We need 50,000 pump wheels a year that lift water 0.6 m at 10 L/min while turning clockwise, seen from above, at about 1,450 rpm with 0.04 Nm to drive them. Taking the casing's floor as zero, a 24 mm inlet opens there on the axis, the roof is at 13.5 mm, a collar of at least 13.9 mm inside radius continues up to 43.5 mm with an open shaft hole at its top, and the spiral wall comes within 29.4 mm of the axis. The 8 mm steel shaft ends at 20 mm; it has a flat 3 mm from its axis along its last 18 mm and an M3 thread in its end, and the water pulls the wheel down with up to 15 N.

Head settles the diameter: 54 mm at 1,450 rpm gives a tip speed of 4.1 m/s and, by u²/2g, about 0.86 m at no flow. A 44 mm wheel would stop at 0.57 m. Six backward-curved vanes, 6.5 mm high, hang under a 2 mm disc and run 1 mm above the floor. Twelve vanes 3 mm high on top fling water outward too, which keeps pressure away from the open shaft hole.

It is moulded in ABS, with all vanes along the tool's pull and the hub cored from below to avoid a thick lump. The hub's socket is 16 mm deep and matches the shaft's flat, which drives it. The innermost 3 mm grip by 0.08 mm, and above them the draft eases the grip to nothing within another 4.6 mm, so it centres without a long, hard press. A 2 mm partition stops it on the shaft's end, and an M3 screw through that partition holds it against the pull.

The part in CadQuery (millimetres):

```python
"""Impeller. Heights are from the vanes' lower edge, 1 mm above the casing's floor."""

import cadquery as cq
from math import radians, sqrt, tan

SHAFT_D = 8
M3_CLEAR = 3.4
DRAFT = 1
IMPELLER_D = 54
DISC_T = 2
VANES = 6
VANE_H = 6.5
VANE_T = 1.6
VANE = [(10.5, 0), (17, 8.5), (17.5, 21.5)]
BACK_VANES, BACK_VANE_H, BACK_VANE_T = 12, 3, 1.2  # they hold back 0.5 m of the 0.6 m at the rim, so that little spills from the collar
HUB_D, HUB_H, HUB_CORE, SOCKET_GRIP, SOCKET_SEAT, SOCKET_H = 13, 35, 9, 0.08, 3, 16
FLAT_X = 3


def slope(height, angle=DRAFT):
    return height * tan(radians(angle))


def turned(*corners):
    """Revolves a section of corners (r, z) about an upright axis."""
    return cq.Workplane("XZ").polyline(corners).close().revolve(360, (0, 0, 0), (0, 1, 0))


def socket_section(z, growth=0):
    """The D-shaped outline of the socket at height z, with all its sides moved out by growth."""
    radius, flat = (SHAFT_D - SOCKET_GRIP) / 2 + growth, FLAT_X + growth
    y = sqrt(radius**2 - flat**2)
    return cq.Workplane("XY", origin=(0, 0, z)).moveTo(flat, y).threePointArc((-radius, 0), (flat, -y)).close()


top, floor = VANE_H + DISC_T, HUB_H - SOCKET_H

# Disc and hub, hollow from below
impeller = (
    turned((0, VANE_H), (IMPELLER_D / 2, VANE_H), (IMPELLER_D / 2 - slope(DISC_T), top), (HUB_D / 2 + slope(HUB_H - top), top), (HUB_D / 2, HUB_H), (0, HUB_H))
    .edges("%CIRCLE")
    .edges(cq.selectors.RadiusNthSelector(1))
    .fillet(1)
)
core = (
    turned((0, VANE_H), (HUB_CORE / 2, VANE_H), (HUB_CORE / 2 - slope(floor - top), floor - DISC_T), (0, floor - DISC_T))
    .faces(">Z")
    .edges()
    .fillet(0.8)
)
impeller = impeller.cut(core)

# Curved vanes with round ends, trimmed at the rim
points = [cq.Vector(*p) for p in VANE]
curve = cq.Edge.makeThreePointArc(*points)
center = curve.arcCenter()
outer = [p + (p - center).normalized() * (VANE_T / 2) for p in points]
inner = [p - (p - center).normalized() * (VANE_T / 2) for p in points]
start_tip = points[0] - curve.tangentAt(0) * (VANE_T / 2)
end_tip = points[2] + curve.tangentAt(1) * (VANE_T / 2)
rim = cq.Workplane("XY", origin=(0, 0, VANE_H)).circle(IMPELLER_D / 2).extrude(-VANE_H, taper=DRAFT)
vane = (
    cq.Workplane("XY", origin=(0, 0, VANE_H))
    .moveTo(outer[0].x, outer[0].y)
    .threePointArc(outer[1], outer[2])
    .threePointArc(end_tip, inner[2])
    .threePointArc(inner[1], inner[0])
    .threePointArc(start_tip, outer[0])
    .close()
    .extrude(-VANE_H, taper=DRAFT)
    .intersect(rim)
)
for i in range(VANES):
    impeller = impeller.union(vane.rotate((0, 0, 0), (0, 0, 1), i * 360 / VANES))

back_vanes = (
    cq.Workplane("XY", origin=(0, 0, top))
    .polarArray((HUB_D + IMPELLER_D) / 4 - 0.5, 0, 360, BACK_VANES)
    .slot2D((IMPELLER_D - HUB_D) / 2 + 0.8, BACK_VANE_T)
    .extrude(BACK_VANE_H, taper=DRAFT)
)
impeller = impeller.union(back_vanes)

# A tight socket centres it on the shaft, whose flat drives it; a screw from below keeps it on
seat = socket_section(floor).extrude(SOCKET_SEAT)
lead_in = cq.Solid.makeLoft(
    [
        socket_section(floor + SOCKET_SEAT).val(),
        socket_section(HUB_H, slope(SOCKET_H - SOCKET_SEAT, DRAFT / 2)).val(),
    ],
    True,
)
screw_hole = cq.Workplane("XY", origin=(0, 0, floor)).circle(M3_CLEAR / 2).extrude(-DISC_T)
impeller = impeller.cut(seat).cut(cq.Workplane(obj=lead_in)).cut(screw_hole)

result = impeller
```
